Behind an upright 29 mm stainless tube, a support links it to a rack bracket. Positions are from the tube's axis, with the bracket at the rear.

- Bracket: a flat face 19.5 mm behind the axis, from 28 mm left to 2 mm right of it; welded.
- Strap: holds the tube from the front, with flat ears in the plane of the axis. Its left ear has a 3.4 mm hole 20.5 mm out. Its right ear takes an M3 screw 22.4 mm out, which can enter only from behind.
- At one of its two places, the lower, the tube must be free to slide along its axis as it warms by 45 K. At the upper one the support is also welded to the tube, as its fixed point.
- A side pull on the manifold can put 26 N m on the weld to the bracket, about the vertical.
- Dry indoor air.

Each manifold has two, so 1,000 a year.

Everything it meets can be drawn in one plan view, so the cradle is a flat profile laser cut from 8 mm 304 plate, then drilled.

The seat has a radius of 14.75 mm, centred 0.25 mm in front of the tube's axis. It touches the tube at the back and leaves 0.25 mm at each side, so the tube can slide at the lower place. At the upper one the same seat is welded to the tube, and the gap is small enough for the weld to bridge.

A square foot, 16 mm wide, fills the left rear corner and meets the bracket's face flat. Its section gives 8 x 16² / 6 = 341 mm³, or about 76 MPa at 26 N m. The right side keeps only a round back, because the bracket ends there.

The ears are 5.5 mm deep. The bracket covers the left one from behind, so its hole is tapped M3 and the screw comes from the front. The right one is open behind and has a 3.4 mm clearance hole, for a screw that passes forward into the strap's side. Outer corners are rounded to 1 mm.

The part in CadQuery (millimetres):

```python
"""Cradle."""

from math import cos, radians, sin, sqrt
import cadquery as cq

TUBE_D = 29
TUBE_R = TUBE_D / 2
EAR_X = (-25, 26.5)
EAR_HOLE_X = (-20.5, 22.4)
CORNER = 1
CRADLE_R, CRADLE_T, CRADLE_EAR, CRADLE_FOOT, CRADLE_PLAY = 19.5, 8, 5.5, 16, 0.25
SCREW_D = 3
SCREW_HOLE = 3.4


def polar(radius, angle):
    return radius * cos(radians(angle)), radius * sin(radians(angle))


def cradle_section():
    ear_root = sqrt(CRADLE_R**2 - CRADLE_EAR**2)
    foot_root = sqrt(CRADLE_R**2 - CRADLE_FOOT**2)
    mouth = sqrt((TUBE_R + CRADLE_PLAY) ** 2 - CRADLE_PLAY**2)
    return (
        cq.Workplane("XY")
        .moveTo(EAR_X[0], 0)
        .lineTo(EAR_X[0], CRADLE_EAR)
        .lineTo(-ear_root, CRADLE_EAR)
        .threePointArc(polar(CRADLE_R, 150), (-CRADLE_FOOT, foot_root))
        .lineTo(-CRADLE_FOOT, CRADLE_R)
        .lineTo(0, CRADLE_R)
        .threePointArc(polar(CRADLE_R, 45), (ear_root, CRADLE_EAR))
        .lineTo(EAR_X[1], CRADLE_EAR)
        .lineTo(EAR_X[1], 0)
        .lineTo(mouth, 0)
        .threePointArc((0, TUBE_R), (-mouth, 0))
        .close()
    )


cradle = (
    cradle_section()
    .extrude(CRADLE_T / 2, both=True)
    .edges("|Z")
    .filter(lambda corner: abs(corner.Center().x) > CORNER)
    .fillet(CORNER)
)
for x, d in zip(EAR_HOLE_X, (SCREW_D, SCREW_HOLE)):
    cradle = cradle.cut(
        cq.Workplane("XZ").center(x, 0).circle(d / 2).extrude(-CRADLE_R)
    )

result = cradle
```
